A plastic cap closes the elbow of a robot arm, over its motor and circuit board. Between the cap and the cast housing a seal has to keep out dust and splashing water. Fitters take the cap off for repairs. The seal may meet traces of gear grease.

- Both rims are flat and of the same shape: an oval of two half circles, 76 mm in outside radius, with centres 52 mm apart. The wall is 7 mm wide.
- Four M3 screws pass through the middle of the wall, 72.5 mm from the nearer centre. Two lie 42° either side of the long axis at one end, two 65° either side of it at the other.
- With the screws tight, the cap stands 0.85 mm off the housing.
- The seal must not show outside.
- 150 a year.

Both faces are flat and the cap comes off again, so a loose flat gasket suits better than a sealing paste. It is soft closed-cell NBR sponge, 1.5 mm thick, which stands grease. The 0.85 mm gap would squeeze a solid NBR sheet of 1 mm by 15%, but the plastic cap is too weak for that. Solid NBR of about 5 MPa needs at least 5 × 0.15 = 0.75 MPa. On the 3700 mm² between the rims that makes 2.8 kN, or 5 N per mm of rim. The screws lie up to 165 mm apart along the rim, and there the PA12 cap, 19 mm high, would bow by about 0.7 mm, where there is only 0.15 mm of squeeze. A solid seal would lie slack between the screws and could let water in.

The sponge is of a grade that takes about 0.1 MPa at this gap. The gap squeezes it by 43% with 370 N in all, and the cap bows by only 0.1 mm. Sponge does not stop the screws, so they are turned only until the gap is 0.85 mm, and thread lock holds them there.

The sponge is cut with a plotter's knife, which needs no die at this number. A laser won't do: NBR sponge often contains PVC, which gives off hydrogen chloride when it burns.

The outer edge lies 0.3 mm inside the rim. Solid rubber, squeezed by 15%, would bulge about 0.6 mm on each side and show; sponge gives within itself and stays inside. The inner edge reaches 0.5 mm past the wall into the housing, where it does no harm and makes up for a slightly shifted gasket. That makes the band 7.2 mm wide.

The screw holes are 3.6 mm. Outside them 1.4 mm of rubber remains, the narrowest place in the gasket. Water can come down the screw holes, so what seals there is the rubber inside them, of which 1.7 mm lies on the wall. The four screws also hold the gasket in position while the cap goes on.

The part in CadQuery (millimetres):

```python
"""Elbow gasket."""

import math
import cadquery as cq

GASKET = 1.5  # soft closed-cell NBR sponge; the cap squeezes it to 0.85

# A cast joint housing along z, with its neck toward +x and its oval bulge toward -x.
R = 76
BULGE = 52
WALL = 7


def cap_screws():
    """Four places in the wall."""
    r = R - WALL / 2
    ways = [(x, side * math.radians(a)) for x, a in ((0, 42), (-BULGE, 115)) for side in (-1, 1)]
    return [(x + r * math.cos(a), r * math.sin(a)) for x, a in ways]


def oval(r):
    return cq.Workplane("XY", origin=(-BULGE / 2, 0, 0)).slot2D(BULGE + 2 * r, 2 * r).extrude(GASKET)


screws = cq.Workplane("XY").pushPoints(cap_screws()).circle(1.8).extrude(GASKET)

result = oval(R - 0.3).cut(oval(R - WALL - 0.5)).cut(screws)
```
